Fifty a year are needed of the covering for the fixed part of an aircraft's tail panel, 561 mm long and under up to 64 N of air load. Take y aft from the inside of its nose: the ribs are 28 mm deep with a 10 mm nose radius, a hinge web stands at y 161 to 165, and the control surface turns about y 183 with a nose of 11 mm radius that must stay free. A servo goes in from one face at mid-length through an opening of 58 x 62 mm centred at y 89, its hatch held by four 2.9 mm screws at ±37 mm along and ±21 mm across, and the surface's horn swings forward past the skin's edge there.

One sheet wrapped round the nose gives a closed box with the web, and a box resists the twist from the control surface. The panel doesn't taper, so 1 mm birch aircraft plywood can be cut flat, steamed over a form and glued on. Its 10 mm nose matches the ribs and is as tight as I bend this sheet.

Both edges end at y 175. That is 10 mm behind the web and 8 mm ahead of the hinge axis, so they shroud the moving nose and still clear it by more than 2 mm.

The servo opening and its four 3.4 mm screw holes are in one face only. A notch 34 mm wide and 9 mm deep in the rear edge gives the horn its swing. Everything is centred along the length, so the same skin fits either side of the tail.

The model, in FreeCAD:

```python
"""Tail skin."""

import math

import FreeCAD as App
import Part
from FreeCAD import Vector

SKIN = 1
NOSE_BEND = 10  # the tightest bend of that plywood sets the noses of wing, tail and control surfaces
CLEAR_3 = 3.4
SHROUD = 8
LINK = 84
BAY = (58, 62)
BAY_AT = (17, -10)
BAY_DEPTH = 11
BAY_SCREWS = [(x, y) for x in (-37, 37) for y in (-21, 21)]
BOOM_X = 520
TAIL_ANGLE = 37
TAIL_STUB = 45
TAIL_CHORD = 258
TAIL_HALF = 14
TAIL_RUN = BOOM_X / math.cos(math.radians(TAIL_ANGLE))
TAIL_PANEL = TAIL_RUN - 2 * TAIL_STUB
TAIL_SIDE = [(TAIL_CHORD, 0.1, 0), (155, TAIL_HALF, 200), (50, TAIL_HALF, 330), (18, 12, 70), (0, 8.07, NOSE_BEND)]
TAIL_SECTION = [(y, -z, r) for y, z, r in TAIL_SIDE] + TAIL_SIDE[::-1]
RUDDER_NOSE, RUDDER_WEDGE, RUDDER_LENGTH = NOSE_BEND, 7.69, 556
RUDDER_HORN = RUDDER_LENGTH / 2 - BAY_AT[0]
TAIL_HINGE_Y = TAIL_CHORD - RUDDER_NOSE / math.sin(math.radians(RUDDER_WEDGE))
X = Vector(1, 0, 0)
Z = Vector(0, 0, 1)


def contour(corners, off):
    """Flats and tangent bends through corners (y, z, radius), clockwise, moved outward by off."""
    points = [Vector(0, y, z) for y, z, _ in corners]
    outs = [X.cross(b - a).normalize() for a, b in zip(points, points[1:])]
    edges, last = [], points[0] + outs[0] * off
    for point, (_, _, radius), before, after in zip(points[1:], corners[1:], outs, outs[1:]):
        middle = (before + after).normalize()
        centre = point - middle * (radius / middle.dot(before))
        start, through, end = [centre + way * (radius + off) for way in (before, middle, after)]
        edges += [Part.LineSegment(last, start).toShape(), Part.Arc(start, through, end).toShape()]
        last = end
    return edges + [Part.LineSegment(last, points[-1] + outs[-1] * off).toShape()]


def sheet_section(corners, thick):
    """The section of a sheet that lies round a contour."""
    inner, outer = contour(corners, 0), contour(corners, thick)
    head = Part.makeLine(outer[0].Vertexes[0].Point, inner[0].Vertexes[0].Point)
    tail = Part.makeLine(inner[-1].Vertexes[-1].Point, outer[-1].Vertexes[-1].Point)
    return Part.Face(Part.Wire([*inner, tail, *outer[::-1], head]))


def heights(corners, y):
    """Lower and upper side of a section at y."""
    found = [a[1] + (b[1] - a[1]) * (y - a[0]) / (b[0] - a[0]) for a, b in zip(corners, corners[1:]) if a[0] != b[0] and (a[0] - y) * (b[0] - y) <= 0]
    return min(found), max(found)


def shortened(corners, y):
    """A section without its tail behind y."""
    low, high = heights(corners, y)
    return [(y, low, 0), *corners[1:-1], (y, high, 0)]


RUDDER_DATUM = Vector(-RUDDER_LENGTH / 2, TAIL_HINGE_Y, 0)
RUDDER_DROP = TAIL_HALF + SKIN - BAY_DEPTH
RUDDER_SERVO = Vector(RUDDER_HORN, -math.sqrt(LINK ** 2 - RUDDER_DROP ** 2), -RUDDER_DROP)
BAY_DATUM = Vector(*BAY_AT, -BAY_DEPTH)


def rounded_block(length, width, height, radius, base):
    """A block with rounded upright edges, centred on base."""
    block = Part.makeBox(length, width, height, base - Vector(length / 2, width / 2, 0))
    upright = [e for e in block.Edges if e.BoundBox.ZLength > height / 2]
    return block.makeFillet(radius, upright)


def cut_servo_bay(skin, hinge, servo):
    """Opening and screw holes for a servo hatch, and room for the horn to swing forward."""
    base = hinge + servo + BAY_DATUM - Z
    tools = [rounded_block(*BAY, 8, 3, base)]
    tools += [Part.makeCylinder(CLEAR_3 / 2, 8, base + Vector(x, y, 0)) for x, y in BAY_SCREWS]
    tools.append(rounded_block(34, 18, 8, 2, base + Vector(0, -servo.y - BAY_AT[1] - SHROUD, 0)))
    for tool in tools:
        skin = skin.cut(tool)
    return skin


TAIL_FIXED = shortened(TAIL_SECTION, TAIL_HINGE_Y - SHROUD)


def make_tail_skin():
    section = sheet_section(TAIL_FIXED, SKIN).translated(X * (-TAIL_PANEL / 2))
    skin = section.extrude(X * TAIL_PANEL)
    return cut_servo_bay(skin, RUDDER_DATUM, RUDDER_SERVO)


result = make_tail_skin()
Part.show(result)
```
